An encoder housing needs a cover that stays tight under a metre of water and conducts to earth. Heights count from the housing's rim, which is 78.4 across outside with a block 25 wide reaching 48.5 from the axis; its bore is 70.6 with three screw bosses standing into it, a pocket in the block, 20.8 wide, opens into the bore and reaches 41.8 from the axis, round an 8.6 rib for the block's screw, and M3 threads 4.5 deep lie at (±37, 4), (0, 37) and (0, -43.6). A nitrile sheet gasket 1.5 thick lies on the rim and leaves bare metal at each screw; inside, a cable plug rises 2.1 above the rim, 22 from the axis, while outside the motor's length leaves 7.7 mm. The yearly need is 20,000, at up to 100 °C.

The water presses with 10 kPa on about 5100 mm², only 51 N, so sealing shapes this lid and not strength. It is die-cast in A380 with its holes and needs no cutting at all.

Rubber alone would let the screws decide the squeeze. Pads 1.2 mm high beside each screw meet the bare rim instead: they stop the 1.5 mm gasket at 20% and earth the lid. A cast bead 0.3 mm high and 1 mm wide runs round the opening and sinks in further, to make up for waviness in an unmachined face.

The roof is 2.5 mm thick over a hollow 4 mm deep, which leaves about 3 mm above the plug. A lip follows the bore and enters it by 1.4 mm. Its draft leaves 0.38 mm of play all round at the rim and 0.56 mm at its end, so it only guides the lid into place; the screws, with 0.2 mm of play round them, centre it. At the screws the lid is 3 mm thick, and the heads lie in recesses 3.5 mm deep, below the top.

The model, in build123d:

```python
"""Encoder lid. z = 0 is its underside, 1.2 above the housing's rim; +z points outward."""

import math
from build123d import *

BRACKET_DEPTH = 111.5
LID_DEPTH = 149
BODY_L = 155.5
CLEAR = {2: 2.4, 2.5: 2.9, 3: 3.4, 4: 4.5, 5: 5.5}  # clearance holes
GASKET_GAP = 1.2
BEAD_H, BEAD_FROM, BEAD_W = 0.3, 0.6, 1  # a cast bead sinks 0.6 into each gasket: more than sheet, pads and face can stray together
CORE_DRAFT = 3
LID_NOTCH_W = 3.4
HOUSING_L, HOUSING_R, HOUSING_BORE_R, HOUSING_DRAFT, BORE_DRAFT = LID_DEPTH - GASKET_GAP - BRACKET_DEPTH, 40, 36.3, 1.3, 1.6
BOSS_D, INNER_BOSS_D = 11.2, 7.8
BOSSES = [(-37, 4), (37, 4), (0, 37)]
BLOCK_W, BLOCK_TO, BLOCK_SCREW = 26.6, 49.3, (0, -43.6)
LID_SCREWS = [*BOSSES, BLOCK_SCREW]
BLOCK_POCKET_W = 20.8
BLOCK_POCKET_TO = 41.8
BLOCK_RIB_D = 8.6
BLOCK_POCKET_L, BLOCK_POCKET_R = 15, 1.5
LID_T, LID_WALL, LID_EDGE_R, LID_EAR_T, LID_DRAFT, LID_LIP_H, LID_LIP_W = BODY_L - LID_DEPTH, 2.5, 1.2, 3, 2, 2.6, 1.8


def lean(height, degrees):
    return height * math.tan(math.radians(degrees))


def drafted(sketch, amount, degrees):
    """A level sketch extruded along z, with sides that lean in by that angle (out, if it is negative)."""
    foot = Plane((0, 0, sketch.vertices()[0].Z), z_dir=(0, 0, math.copysign(1, amount)))
    prisms = [Solid.extrude(face, (0, 0, amount)) for face in sketch.faces()]
    return [prism.draft(prism.faces().filter_by(Plane.XY, reverse=True), foot, degrees) for prism in prisms]


def beside_screws(screws, start, width):
    """Strips that run from each screw (x, y, heading) out past the rim: the pads under a cover."""
    with BuildSketch() as strips:
        with Locations(*[Location((x, y), heading) for x, y, heading in screws]), Locations((start, 0)):
            Rectangle(10, width, align=(Align.MIN, Align.CENTER))
    return strips.sketch


def sealing_bead(window):
    """Runs all round a gasket's window."""
    outer, inner = [offset(window, amount, mode=Mode.PRIVATE) for amount in (BEAD_FROM + BEAD_W, BEAD_FROM)]
    return outer - inner


def lid_screws():
    return [(x, y, math.degrees(math.atan2(y, x))) for x, y in LID_SCREWS]


def housing_outline(inset=0):
    """Round, with three screw bosses and the block for the receptacle; the lid has it too."""
    with BuildSketch() as section:
        Circle(HOUSING_R - inset)
        with Locations(*BOSSES):
            Circle(BOSS_D / 2 - inset)
        Rectangle(BLOCK_W - 2 * inset, BLOCK_TO - inset, align=(Align.CENTER, Align.MAX))
        corners = [v for v in section.vertices() if v.Y < inset - BLOCK_TO + 0.01]
        roots = [v for v in section.vertices() if abs(math.hypot(v.X, v.Y) - HOUSING_R + inset) < 0.01 and abs(v.Y) > 0.01]
        fillet(roots, 1 + inset)
        fillet([section.vertices().sort_by_distance(tuple(v))[0] for v in corners], 2.5 - inset)
    return section.sketch


def housing_bore(inset=0):
    with BuildSketch() as bore:
        Circle(HOUSING_BORE_R - inset)
        with Locations(*BOSSES):
            Circle(INNER_BOSS_D / 2 + inset, mode=Mode.SUBTRACT)
    return bore.sketch


def block_pocket():
    with BuildSketch() as pocket:
        with Locations((0, -BLOCK_POCKET_TO)):
            RectangleRounded(BLOCK_POCKET_W, BLOCK_POCKET_L, BLOCK_POCKET_R, align=(Align.CENTER, Align.MIN))
        with Locations(BLOCK_SCREW):
            Circle(BLOCK_RIB_D / 2, mode=Mode.SUBTRACT)
    return pocket.sketch


def lid_window():
    with BuildSketch() as window:
        add([housing_bore(lean(HOUSING_L, BORE_DRAFT)), block_pocket()])
    return window.sketch


rim, bore, bead = lean(HOUSING_L, HOUSING_DRAFT), lean(HOUSING_L, BORE_DRAFT), sealing_bead(lid_window())
with BuildPart() as hollow:
    add(drafted(housing_bore(bore + 0.25 + LID_LIP_W).moved(Location((0, 0, -LID_LIP_H))), LID_LIP_H + LID_T - LID_WALL, 5))
    fillet(hollow.edges().group_by(Axis.Z)[-1], 1)
with BuildPart() as lid:
    add(drafted(housing_outline(rim), LID_T, LID_DRAFT))
    fillet(lid.edges().group_by(Axis.Z)[-1], LID_EDGE_R)
    # a lip guides it into the housing's bore; the screws centre it
    add(drafted(housing_bore(bore + 0.25), -LID_LIP_H, 2 * CORE_DRAFT))
    add(hollow.part, mode=Mode.SUBTRACT)
    # the screw heads lie in recesses that are open to the rim
    with BuildSketch(Plane.XY.offset(LID_EAR_T), mode=Mode.PRIVATE) as recesses:
        with Locations(*BOSSES):
            Circle(BOSS_D / 2)
        with Locations((BLOCK_SCREW[0], BLOCK_SCREW[1] - 3)):
            SlotCenterToCenter(6, 6.2, rotation=90)
    add(drafted(recesses.sketch, LID_T - LID_EAR_T, -2 * CORE_DRAFT), mode=Mode.SUBTRACT)
    with Locations(*LID_SCREWS):
        Cone(CLEAR[3] / 2 + 0.3, CLEAR[3] / 2, LID_EAR_T, align=(Align.CENTER, Align.CENTER, Align.MIN), mode=Mode.SUBTRACT)
    # bare pads stop the gasket's squeeze and earth the lid
    with BuildSketch():
        add(beside_screws(lid_screws(), CLEAR[3] / 2 + 0.4, LID_NOTCH_W - 0.4))
        add(housing_outline(rim + 0.1), mode=Mode.INTERSECT)
    extrude(amount=-GASKET_GAP)
    extrude(bead, amount=BEAD_H, dir=(0, 0, -1))

result = lid.part
```
